Liquid that gets into our dispenser can drip on its mains power supply or run down the wall beside it. Design a shield; we need 1,000 a year.

Take the top of the chassis floor as z = 0, with x to the rear. The supply fills x 164.5 to 263.5, y 84 to 166, and its top is at z 36. Its terminals and wires are at the rear end, and it needs air. The chassis wall stands at y 167.5. On the other side a motor that moves along x comes as near as y 81.2. Moving parts pass overhead from z 90 up. In x there is room from 135 to 285.

Two M3 screws come up through the floor at x 150, y 100 and 150. The floor is bare metal there, and the shield must be earthed through them.

The shield has to shed water, conduct to earth and fit the 2.8 mm gap between the supply and a moving motor. Thin sheet does this: 1 mm galvanised steel, laser cut and bent, with no paint to interrupt the earth path.

The top is at z 46, which leaves 9 mm of air over the supply, and it runs 14.5 mm past the supply's rear end. A front wall and one side wall, its outer face at y 82.5, reach down to the floor. The rear stays open for wires and air.

Beside the chassis wall there is no second side. The edge turns up by 8 mm instead, so that liquid on the roof can't run over it onto the supply. Without a seal, liquid that runs down the chassis wall passes through the 0.5 mm gap behind this edge and comes down 1.5 mm from the supply, where a drop can touch both. So a bead of neutral-cure silicone, laid on top of the edge and against the wall when the roof is fitted, closes the gap along the edge's whole length, and this liquid runs onto the roof instead. The bead has to be cut to take the roof out, and laid anew afterwards.

A 13 mm foot at the front has two 4.2 mm holes for pressed M3 nuts, since the screws come from below. The standing side wall helps to carry the roof behind that foot. Reliefs of 3 mm separate the bends at the corners.

The model, in OpenSCAD:

```openscad
/* Supply roof. */

$fn = 96;
eps = 0.01;

ROOF_T = 1;
ROOF_X = [157, 278];
ROOF_Y = [82.5, 167];
ROOF_H = 46;
ROOF_FOOT = 13;
ROOF_LIP = 8;  // its top is sealed to the chassis wall with silicone
ROOF_SCREWS = [[150, 100], [150, 150]];
CLINCH_HOLE = 4.2;  // M3

x0 = ROOF_X[0];
x1 = ROOF_X[1];
y0 = ROOF_Y[0];
y1 = ROOF_Y[1];
h = ROOF_T / 2;
relief = 3 * ROOF_T;

function unit(v) = v / norm(v);
function left(v) = [-v.y, v.x];

// The arc of a square bend at p, between a and b, shifted to the left by s.
function bend(a, p, b, r, s) =
    let (u = unit(a - p), v = unit(b - p),
         c = p + (u + v) * r,
         q = r - sign(cross(v, u)) * s,
         n = $fn / 4)
    [for (i = [0:n]) c - q * (v * cos(90 * i / n) + u * sin(90 * i / n))];

// One face of a bent sheet, at s to the left of its middle line.
function face(points, r, s) =
    let (n = len(points))
    concat(
        [points[0] + s * left(unit(points[1] - points[0]))],
        [for (i = [1:n - 2]) each bend(points[i - 1], points[i], points[i + 1], r, s)],
        [points[n - 1] + s * left(unit(points[n - 1] - points[n - 2]))]
    );

module block(xs, ys, zs) {
    translate([xs[0], ys[0], zs[0]])
        cube([xs[1] - xs[0], ys[1] - ys[0], zs[1] - zs[0]]);
}

// The section of a bent sheet, from the corners of its middle line.
module strip(points, t, r) {
    a = face(points, r + t / 2, t / 2);
    b = face(points, r + t / 2, -t / 2);
    polygon(concat(a, [for (i = [len(b) - 1:-1:0]) b[i]]));
}

module front() {
    strip([[x0 - 2 * ROOF_FOOT, h], [x0 + h, h],
           [x0 + h, ROOF_H - h], [x1 + 5, ROOF_H - h]], ROOF_T, ROOF_T);
}

module sides() {
    strip([[y0 + h, -5], [y0 + h, ROOF_H - h],
           [y1 - h, ROOF_H - h], [y1 - h, 2 * ROOF_H]], ROOF_T, ROOF_T);
}

module roof() {
    difference() {
        intersection() {
            union() {
                translate([0, y1 - relief, 0])
                    rotate([90, 0, 0])
                        linear_extrude(y1 - y0 - 2 * relief) front();
                translate([x0 + relief, 0, 0])
                    rotate([90, 0, 90])
                        linear_extrude(x1 - x0) sides();
            }
            block([x0 - ROOF_FOOT, x1], ROOF_Y, [0, ROOF_H + ROOF_LIP]);
        }
        for (p = ROOF_SCREWS)
            translate([p.x, p.y, -eps])
                cylinder(d = CLINCH_HOLE, h = ROOF_T + 2 * eps);
    }
}

roof();
```
